Air at up to 3.2 MPa, hot from the first stage of a small pump, has to reach the second stage through a pipe of 4 mm outside diameter. Both ends plug straight down into connectors, level with each other and 66.5 mm apart along the pump. Each end carries a nut that sits from 5.5 to 16.5 mm above the pipe's tip and must slide up 6 mm to come free; the case's top is 33.5 mm above the tips, its side wall is 36 mm to the left, and a fan blows through this space.

The pipe should lose heat, bend easily and forgive small errors between its two ends. Copper does all three, and takes a brazed olive. I use 4 x 1 mm tube, cut and bent on a hand bender. Its 2 mm bore sees only about 5 MPa of stress at 3.2 MPa.

Each leg rises 29 mm. With bends of 6 mm radius, 23 mm of it is straight, and the raised nut needs 22.5. The pipe's top stays 2.5 mm below the case.

A straight bridge between the legs would be short and stiff. The run instead bows 24 mm to the left, with one more bend in the middle. This gives about 82 mm between the legs' corners where the direct way has 66.5, so the legs can be sprung into line, and more of the pipe lies in the fan's air. It stays 10 mm clear of the side wall.

The model, in CadQuery:

```python
"""Transfer pipe."""

import math

import cadquery as cq

PIPE_D = 4
TRANSFER_WALL, TRANSFER_R, PIPE_RISE, PIPE_BOW = 1, 6, 29, 24
STROKE = 28
LP_GAP = 0.4
FRONT_GAP = 0.6
REAR_T = 16
REAR_SPIGOT = 5
FRONT_SPIGOT = 3
INLET_Z = 8.5
PISTON_T = 13
BARREL_L = REAR_SPIGOT + LP_GAP + STROKE + PISTON_T + FRONT_GAP + FRONT_SPIGOT
FRONT_Z = REAR_T + BARREL_L
PIPE_SPAN = FRONT_Z + INLET_Z - REAR_T / 2
TRANSFER_PATH = [(0, 0, 0), (0, 0, PIPE_RISE), (-PIPE_BOW, -PIPE_SPAN / 2, PIPE_RISE), (0, -PIPE_SPAN, PIPE_RISE), (0, -PIPE_SPAN, 0)]
corners = [cq.Vector(*p) for p in TRANSFER_PATH]
wall = TRANSFER_WALL
radius = TRANSFER_R

# straight runs joined by tangent bends
edges = []
start = corners[0]
for before, corner, after in zip(corners, corners[1:], corners[2:]):
    back = (before - corner).normalized()
    ahead = (after - corner).normalized()
    half = back.getAngle(ahead) / 2
    setback = radius / math.tan(half)
    bend_start = corner + back * setback
    bend_mid = corner + (back + ahead).normalized() * (radius / math.sin(half) - radius)
    bend_end = corner + ahead * setback
    edges.append(cq.Edge.makeLine(start, bend_start))
    edges.append(cq.Edge.makeThreePointArc(bend_start, bend_mid, bend_end))
    start = bend_end
edges.append(cq.Edge.makeLine(start, corners[-1]))
path = cq.Wire.assembleEdges(edges)

result = (
    cq.Workplane("XY")
    .circle(PIPE_D / 2)
    .circle(PIPE_D / 2 - wall)
    .sweep(path)
)
```
